- Holds a ball bearing and the bevel gear behind it on the end of a wrist shaft.
- Shaft: 30 mm across, with an M8 thread in its end. It stops 1 mm short of the bearing's outer face.
- Bearing: inner ring with a 30 mm bore and about 38.2 mm outside. Only this ring may be touched, as the seal beside it stands still.
- A fixed cap covers the end. It leaves a round room 45 mm across and 6 mm deep, measured from the bearing's face, for this part and its screw.
- Thrust from the gear: up to 2 kN outward.
- The shaft swings through up to 520°.
- 40 a year.

Only 6 mm of depth is free, so a normal screw head won't fit above a washer. I countersink the washer and use a flat-head M8, whose head ends flush.

The washer is 5 mm thick. The countersink takes 4.5 mm of that, and 1 mm stays free under the fixed cap. Its diameter of 38 mm overlaps the inner ring by 4 mm all round and stays just inside the ring's 38.2 mm, so it can't rub on the seal.

Because the shaft stops short, the screw's pull goes into bearing and gear and not into the shaft's end. But the washer then bridges the gap over the shaft's end, and the pull bends it. The head presses on a circle of about 13 mm, 8.5 mm inside the ring's bore, and the full section beside the countersink is 10 x 5 mm, which gives 42 mm³ against bending. At 15 kN that makes 15,000 x 8.5 / 2π / 42 = 480 MPa, and C45 yields at little over 300 MPa. So the screw is tightened to 10 N m only, for a pull of about 5 kN. That bends the washer with 160 MPa and puts 12 MPa on the overlap of 427 mm², and the gear's 2 kN still can't loosen the joint. C45 keeps the thin rim round the countersink from giving way. The part is turned from bar, with its outer edge chamfered by 1 mm.

The part in build123d (millimetres):

```python
"""Trunnion washer."""

import math
from build123d import *

END_WASHER_T = 5
CLEAR = {3: 3.4, 4: 4.5, 5: 5.5, 6: 6.6, 8: 9, 10: 11, 12: 13.5, 16: 17.5, 20: 22}
X, Y, Z = Vector(1, 0, 0), Vector(0, 1, 0), Vector(0, 0, 1)
CUT = Mode.SUBTRACT


def facing(at, way, spin=0):
    """A place whose z points along way; its x lies along X (along Y, if way is X), turned by spin."""
    way = Vector(way).normalized()
    first = Y if abs(way.X) > 0.9 else X
    return Plane(at, x_dir=first - way * first.dot(way), z_dir=way).location * Rot(0, 0, spin)


def edges_through(points, closed=True):
    """Lines through the points (u, v); a third number rounds that corner, or chamfers it if negative."""
    flat, runs = [Vector(p[0], p[1]) for p in points], []
    for k, p in enumerate(points):
        here, size = flat[k], p[2] if len(p) > 2 else 0
        if not size:
            runs.append((here, None, here))
            continue
        back, ahead = (flat[k - 1] - here).normalized(), (flat[(k + 1) % len(flat)] - here).normalized()
        half = math.radians(back.get_angle(ahead)) / 2
        cut = size / math.tan(half) if size > 0 else -size
        a, b = here + back * cut, here + ahead * cut
        runs.append((a, Edge.make_three_point_arc(a, here + (back + ahead).normalized() * (size / math.sin(half) - size), b) if size > 0 else Edge.make_line(a, b), b))
    edges = []
    for k, (_, corner, end) in enumerate(runs):
        edges += [corner] if corner else []
        start = runs[(k + 1) % len(runs)][0]
        if (closed or k < len(runs) - 1) and (start - end).length > 1e-6:
            edges.append(Edge.make_line(end, start))
    return edges


def outline(points, plane=Plane.XY):
    return plane * Face(Wire(edges_through(points)))


def turned(points, place=Location(), mode=Mode.ADD):
    """A profile (r, z) revolved about the z of place."""
    revolve(place * outline(points, Plane.XZ), axis=Axis.Z.located(place), mode=mode)


def countersunk(points, way, d, depth):
    """Holes for ISO 10642 heads."""
    for p in points:
        turned([(0, 0), (1.12 * d, 0), (CLEAR[d] / 2, 1.12 * d - CLEAR[d] / 2), (CLEAR[d] / 2, depth), (0, depth)], facing(p, way), CUT)


d = 38

with BuildPart() as p:
    turned([(0, 0), (d / 2, 0), (d / 2, END_WASHER_T, -1), (0, END_WASHER_T)])
    countersunk([(0, 0, END_WASHER_T)], -Z, 8, END_WASHER_T)

result = p.part
```
